- Black guard for the foot of a car's left front door, where stones and shoes strike.
- Datum: x from the front axle, z from the road, y = 0 at the car's centre.
- Door skin behind it: y = -884 at z = 250 and -900 at z = 400, almost straight along x.
- Door shut lines: x = 558 in front; x = 1,600 at z = 255 and 1,642 at z = 450 behind; foot at z = 255. The skin's edge lies 2 mm inside them.
- Styling line for the top: z = 368 at the front edge, about 447 at the rear edge.
- A bright metal strip, 20 to 39 mm high, is bonded along its face between z = 342 and 401.
- It must not grow past the door's edge in the sun: 60 °C panel, fitted at 20 °C.
- Sunlight, salt, washing, frost to -20 °C.
- 500 a year.

ASA keeps its black in sunlight without paint, so scratches don't show another colour. Injection moulding gives the long, slightly curved shell in one shot with a finished face.

The wall is an even 3 mm that follows the door skin, so it lies flat for bonding and cools evenly. There are no clips, and so no holes in the door to rust.

Heat sets the outline. Over about 1,075 mm, ASA grows 1,075 × 83e-6 × 40 = 3.6 mm more than the steel door, or 1.8 mm at each end. I end the cladding 4 mm inside the shut lines, 2 mm inside the skin's edge, so it doesn't grow past the door's edge.

The bond has to stand that growth. A film of glue 0.08 mm thick would tear, because each end shifts by 1.8 mm, over 20 times as much; frost at -20 °C pulls the ends as far the other way. So the cladding's back stands 1.1 mm off the skin, on acrylic foam tape 1.1 mm thick, which can shear by about three times its thickness, or 3.3 mm. The bright strip needs the same tape, because the ASA outgrows it too. I ask the strip's designer to set its back 1.1 mm off the cladding's face, which is 5.2 mm from the door skin. The rear door's cladding needs this tape too: on a film of glue, its face would lie 1 mm deeper than this one at the shut line.

The top follows the styling line, which leaves room above the bright strip along its whole length. The face under the strip is plain, so the strip needs no groove in the tool.

The part in FreeCAD (millimetres):

```python
"""Left front cladding."""

import math

import FreeCAD as App
import Part
from FreeCAD import Vector

WHEELBASE = 2750
TRIM = 3
GAP = 4
ARCHES = ((-15, 350, 410), (WHEELBASE, 335, 400))  # centre x, centre z, radius of the opening
ARCH_CROWNS = (10, 0)  # a front flare swells at its crown, over the steered tyre
HANDLES = ((1520, 905), (2480, 940))  # x, z


def curve(*rows):
    """A fair line through rows of (place, value): a natural cubic spline that runs on straight at its ends."""
    xs, ys = zip(*rows)
    n, h = len(xs), [b - a for a, b in zip(xs, xs[1:])]
    bend, lean = [0.0] * n, [0.0] * n
    for i in range(1, n - 1):
        pivot = 2 * (h[i - 1] + h[i]) - h[i - 1] * lean[i - 1]
        lean[i] = h[i] / pivot
        bend[i] = (6 * ((ys[i + 1] - ys[i]) / h[i] - (ys[i] - ys[i - 1]) / h[i - 1]) - h[i - 1] * bend[i - 1]) / pivot
    for i in range(n - 2, 0, -1):
        bend[i] -= lean[i] * bend[i + 1]
    slope = [(ys[i + 1] - ys[i]) / h[i] - h[i] * (2 * bend[i] + bend[i + 1]) / 6 for i in range(n - 1)]
    last = slope[-1] + h[-1] * bend[-2] / 2

    def value(x):
        i = sum(place <= x for place in xs) - 1
        if i < 0:
            return ys[0] + slope[0] * (x - xs[0])
        t = x - xs[i]
        if i == n - 1:
            return ys[i] + last * t
        return ys[i] + t * (slope[i] + t * (bend[i] / 2 + t * (bend[i + 1] - bend[i]) / (6 * h[i])))

    return value


def ease(v, start, end):
    """0 at start, 1 at end, and an S between."""
    t = min(max((v - start) / (end - start), 0), 1)
    return t * t * t * (10 + t * (6 * t - 15))


def ridge(v, half):
    return ease(abs(v), half, 0)


FLANK = curve((100, 850), (250, 884), (400, 900), (600, 910), (800, 917), (900, 914), (980, 896), (1060, 862), (1140, 826), (1300, 752), (1500, 640), (1700, 505))  # z, half width
WAIST = curve((-900, 40), (-400, 14), (200, 2), (1400, 0), (2500, 2), (3000, 8), (3600, 55))  # x, how far the flank draws in
BELT = curve((-900, 960), (0, 1015), (560, 1052), (1200, 1080), (1750, 1098), (2400, 1120), (3600, 1150))  # x, z of the window sills
SCALLOP = curve((500, 800), (650, 690), (850, 545), (1200, 520), (1700, 560), (2200, 690), (2400, 760))  # x, z of the light catcher in the doors


def flank(x, z):
    """Half the width."""
    y = FLANK(z - (BELT(x) - 1080) * ease(z, 500, 1000)) - WAIST(x) - 90 * ease(x, 2100, 3700) * ease(z, 1000, 1500)
    for (cx, cz, r), swell in zip(ARCHES, ARCH_CROWNS):
        y += (19 + swell * ridge(x - cx, 300)) * ease(math.hypot(x - cx, max(z - cz, 0)), r + 190, r + 10)  # flares
    if 480 < x < 2420:
        y -= 20 * ease(x, 520, 900) * ease(x, 2400, 1900) * ease(z - SCALLOP(x), -70, 15) * ease(z - SCALLOP(x), 330, 0)
    for cx, cz in HANDLES:
        y -= 15 * ridge(math.hypot((x - cx) * 0.75, z - cz - 14), 72)  # finger dishes
    return y + 6 * ridge(z - BELT(x) + 140, 110) * ease(x, -200, 300)  # shoulder line


def spaced(start, end, step):
    count = max(round(abs(end - start) / step), 3)
    return [start + (end - start) * k / count for k in range(count + 1)]


def surface(sections, depth):
    """The fair face through the sections, at a depth under them."""
    fit = Part.BSplineSurface()
    fit.interpolate([[at + step * depth for at, step in points] for points in sections])
    return fit.toShape()


FAIR = 9999  # a corner that is rounded as far as its sides allow


def turn_at(corners, k):
    """The ways back and on from a corner, and half the angle between them."""
    at = Vector(corners[k][0], corners[k][1], 0)
    before, after = corners[k - 1], corners[(k + 1) % len(corners)]
    back = Vector(before[0], before[1], 0) - at
    on = Vector(after[0], after[1], 0) - at
    return back, on, max(min(back.getAngle(on), math.pi - 1e-6), 1e-6) / 2


def settled(corners):
    """Corners as (u, v, radius), with no radius larger than its sides allow."""
    out = []
    for k, c in enumerate(corners):
        back, on, half = turn_at(corners, k)
        out.append((c[0], c[1], min(c[2], 0.48 * min(back.Length, on.Length) * math.tan(half), 20000) if len(c) > 2 else 0))
    return out


def inset(corners, by):
    """The outline drawn in by so much; less than nought lets it out."""
    hand = math.copysign(1, sum(a[0] * b[1] - a[1] * b[0] for a, b in zip(corners, [*corners[1:], corners[0]])))
    out = []
    for k, (u, v, r) in enumerate(settled(corners)):
        back, on, half = turn_at(corners, k)
        convex = hand * math.copysign(1, on.cross(back).z)
        back.normalize()
        on.normalize()
        ahead = on - back
        ahead.normalize()
        move = Vector(-ahead.y, ahead.x, 0) * (hand * by / math.sin(half))
        out.append((u + move.x, v + move.y, max(r - convex * by, 2) if r else 0))
    return out


def outline(corners):
    """A face through corners (u, v) or (u, v, radius)."""
    arcs, ends = [], []
    for k, (u, v, r) in enumerate(settled(corners)):
        back, on, half = turn_at(corners, k)
        back.normalize()
        on.normalize()
        at = Vector(u, v, 0)
        start, end = at + back * (r / math.tan(half)), at + on * (r / math.tan(half))
        ends.append((start, end))
        if r:
            middle = back + on
            middle.normalize()
            arcs.append(Part.Arc(start, at + middle * (r / math.sin(half) - r), end).toShape())
        else:
            arcs.append(None)
    edges = []
    for k, arc in enumerate(arcs):
        edges.append(Part.LineSegment(ends[k - 1][1], ends[k][0]).toShape())
        if arc:
            edges.append(arc)
    return Part.Face(Part.Wire(edges))


def prism(corners, start, end):
    """An outline with corners (x, z), pushed along y."""
    face = outline(corners)
    face.rotate(Vector(0, 0, 0), Vector(1, 0, 0), 90)
    face.translate(Vector(0, start, 0))
    return face.extrude(Vector(0, end - start, 0))


TAPE = 1.1  # acrylic foam tape between skin and cladding, which shears as the ASA grows and shrinks
LEFT = (-1000, -300)  # what is trimmed as seen from the left
DOOR_FOOT = 255
WING_LINE = [(558, DOOR_FOOT), (545, 700, FAIR), (540, 950, FAIR), (590, 1055)]
SPLIT_LINE = [(1600, DOOR_FOOT), (1642, 450, FAIR), (1690, 760, FAIR), (1700, 960, FAIR), (1738, 1095)]
FRONT_SKIN = [*WING_LINE, *SPLIT_LINE[::-1]]
CLADDING_TOP = [(558, 368), (760, 402, FAIR), (1330, 434, FAIR), (1850, 456, FAIR), (2295, 394)]


def flank_net():
    """Sections of the left flank, square to x, as far as the cladding needs them. In each, rays fan out from
    (y, z, angle) = (-300, 170, 180) towards (-430, 900, 90). Each point comes with its inward normal."""
    sections = []
    for x in spaced(330, 3450, 35)[4:43]:
        points = []
        for k in range(1, 15):
            u, v, angle = (a + (b - a) * k / 68 for a, b in zip((-300, 170, 180), (-430, 900, 90)))
            z = v
            for _ in range(25):
                z = v + (-flank(x, z) - u) * math.tan(math.radians(angle))
            inward = Vector(flank(x + 1, z) - flank(x - 1, z), 2, flank(x, z + 1) - flank(x, z - 1))
            inward.normalize()
            points.append((Vector(x, -flank(x, z), z), inward))
        sections.append(points)
    return sections


def make_left_front_cladding():
    band = [(500, 200), (500, 360), *CLADDING_TOP, (2400, 380), (2400, 200)]
    stencil = prism(inset(FRONT_SKIN, GAP / 2 + 2), *LEFT).common(prism(band, *LEFT))
    sections = flank_net()
    outer = surface(sections, -TRIM - TAPE).extrude(Vector(0, 30, 0))
    inner = surface(sections, -TAPE).extrude(Vector(0, 60, 0))
    return outer.common(stencil).cut(inner)


result = make_left_front_cladding()
Part.show(result)
```
